- Holds a wafer pod down: rises 13 mm through the pod's slot, turns a quarter, and is drawn onto a lip 7.5 to 9.5 mm over the pod datum.
- Depths are under that datum, at rest. The head waits between the datum and the carrier's top at 4 mm. The carrier is lowered over it through a 25.2 mm round opening with flats 14.2 mm apart.
- Bushes: bore 10.02 mm from 14.2 to 40.7 mm; bore 4.05 mm from 90 to 95 mm. The key enters from above.
- A 12 mm thick fork with a 6.2 mm slot lifts it, from 54.5 to 66.5 mm.
- A rack (module 0.5, 20 degrees) at 73.5 mm turns it, pitch line 4.5 mm off axis.
- Two light beams cross the slot's direction at 97.5 and 101.5 mm, in a 5 mm gap. One proves "down, in line", the other "across, on a lip".
- Worst pull: 400 N on one end of the head.
- 150 a year.

Head, stem, pinion and tail are one piece of 17-4PH, so no joint can slip between teeth and head. It is turned; the head is milled, the teeth hobbed, the windows drilled.

The head is 24 x 13 x 2.5 mm. With 400 N on one end, 7 mm beyond the stem, the 13 x 2.5 mm section sees about 207 MPa; the steel yields above 700 MPa. Its underside rests 3 mm under the datum and turns 10 mm over it, clear of the highest lip.

The 18-tooth pinion is no wider than the 9.95 mm stem, so it drops through the upper bush. Its 22.9 mm length keeps it in mesh through the lift. The 6 mm neck, 12.1 mm long, gives the fork 0.1 mm play and lets the hob run out.

The 3.95 mm tail passes the sensor's gap. A 2 mm window meets the upper beam at rest. A 2.5 mm one, at right angles and 113 mm down, meets the lower beam at 10.5 to 12.5 mm lift.

CAD program (CadQuery, mm):

```python
"""Latch key. Head, stem and pinion are one piece, which runs in a bush on either side of the rack; the yoke's fork lifts it by its neck. At rest the head is clear of the pod.

Heights count upward from a zero 194 under the pod's datum. The finished key's origin is on its axis at the tail's end, 116 under that datum at rest."""

from math import acos, cos, pi, radians, sin, tan
import cadquery as cq

SHEET = 2
RUN = 0.05
PLATE_Z = (180, 188)
CARRIER_TOP = PLATE_Z[1] + SHEET
LATCH_SENSOR_Z = 94.5
LATCH_BEAMS = 4
KEY_HEAD = (13, 24)
KEY_HEAD_T = 2.5
KEY_CORNER = 2
KEY_EDGE = 1
CENTRE_HOLE_D = 1
CENTRE_HOLE_L = 1.5
KEY_TOP = CARRIER_TOP + 3.5  # under the pod's datum at rest; its head turns 10 over the datum, clear of the highest lip, and without a pod it falls to 6.5
KEY_ON_LIP = (10.5, 12.5)  # its lift on the lowest and the highest lip that it takes, 7.5 and 9.5 over the datum
KEY_D, KEY_NECK_D, KEY_TIP_D, KEY_END, KEY_WINDOWS_D = 10, 6, 4, 78, (2, 2.5)
END_PLAY = 0.1
MODULE, PINION_TEETH, PRESSURE_ANGLE, BACKLASH, PINION_FOOT = 0.5, 18, 20, 0.04, 104.5
PINION_R = MODULE * PINION_TEETH / 2
YOKE_Z = (127.5, 139.5)
PINION_Z = (PINION_FOOT, YOKE_Z[0] - END_PLAY)
KEY_AT = (0, 0, KEY_END)
KEY_WINDOWS = (LATCH_SENSOR_Z + LATCH_BEAMS / 2, LATCH_SENSOR_Z - LATCH_BEAMS / 2 - sum(KEY_ON_LIP) / 2)


def turned(*corners):
    """A body of revolution about the z axis, from corners (diameter, z)."""
    points = [(d / 2, z) for d, z in corners]
    return cq.Workplane("XZ").polyline(points).close().revolve(360, (0, 0, 0), (0, 1, 0))


def pinion_outline(z):
    """The key's teeth; one of them points at the rack."""
    slope = radians(PRESSURE_ANGLE)
    base_r, tip_r, root_r = PINION_R * cos(slope), PINION_R + MODULE, PINION_R - 1.25 * MODULE
    pitch = 2 * pi / PINION_TEETH

    def flank(k, r, s):
        roll = acos(min(base_r / r, 1))
        half = (pi * MODULE / 2 - BACKLASH) / (2 * PINION_R) + tan(slope) - slope - tan(roll) + roll
        angle = pi / 2 + k * pitch + s * half
        return r * cos(angle), r * sin(angle)

    outline = cq.Workplane("XY", origin=(0, 0, z)).moveTo(*flank(0, root_r, -1))
    for k in range(PINION_TEETH):
        gap = pi / 2 + (k + 0.5) * pitch
        outline = (
            outline.lineTo(*flank(k, base_r, -1))
            .threePointArc(flank(k, PINION_R, -1), flank(k, tip_r, -1))
            .lineTo(*flank(k, tip_r, 1))
            .threePointArc(flank(k, PINION_R, 1), flank(k, base_r, 1))
            .lineTo(*flank(k, root_r, 1))
            .threePointArc((root_r * cos(gap), root_r * sin(gap)), flank(k + 1, root_r, -1))
        )
    return outline.close()


stem, tip, (low, high), head = KEY_D - RUN, KEY_TIP_D - RUN, PINION_Z, KEY_TOP - KEY_HEAD_T

pinion = pinion_outline(low).extrude(high - low).intersect(
    turned((0, low), (stem - 1, low), (stem, low + 0.5), (stem, high), (0, high))
)

shaft = turned(
    (0, KEY_END), (tip - 0.6, KEY_END), (tip, KEY_END + 0.5), (tip, low), (KEY_NECK_D, low),
    (KEY_NECK_D, YOKE_Z[1]), (stem, YOKE_Z[1]), (stem, head), (0, head),
)

# The key's head, a circle with two flats
key_head = (
    cq.Workplane("XY", origin=(0, 0, head))
    .circle(KEY_HEAD[1] / 2)
    .extrude(KEY_HEAD_T)
    .intersect(
        cq.Workplane("XY", origin=(0, 0, head)).rect(KEY_HEAD[0], 2 * KEY_HEAD[1]).extrude(KEY_HEAD_T)
    )
    .edges("|Z")
    .fillet(KEY_CORNER)
    .faces(">Z")
    .edges()
    .fillet(KEY_EDGE)
)

centre_hole = turned(
    (0, KEY_TOP),
    (2 * CENTRE_HOLE_D, KEY_TOP),
    (CENTRE_HOLE_D, KEY_TOP - CENTRE_HOLE_D / 2),
    (CENTRE_HOLE_D, KEY_TOP - CENTRE_HOLE_L),
    (0, KEY_TOP - CENTRE_HOLE_L),
)

key = shaft.union(pinion).union(key_head).cut(centre_hole)
for plane, z, d in zip(("YZ", "XZ"), KEY_WINDOWS, KEY_WINDOWS_D):
    key = key.cut(cq.Workplane(plane, origin=(0, 0, z)).circle(d / 2).extrude(KEY_TIP_D / 2, both=True))

result = key.translate((-KEY_AT[0], -KEY_AT[1], -KEY_AT[2]))
```
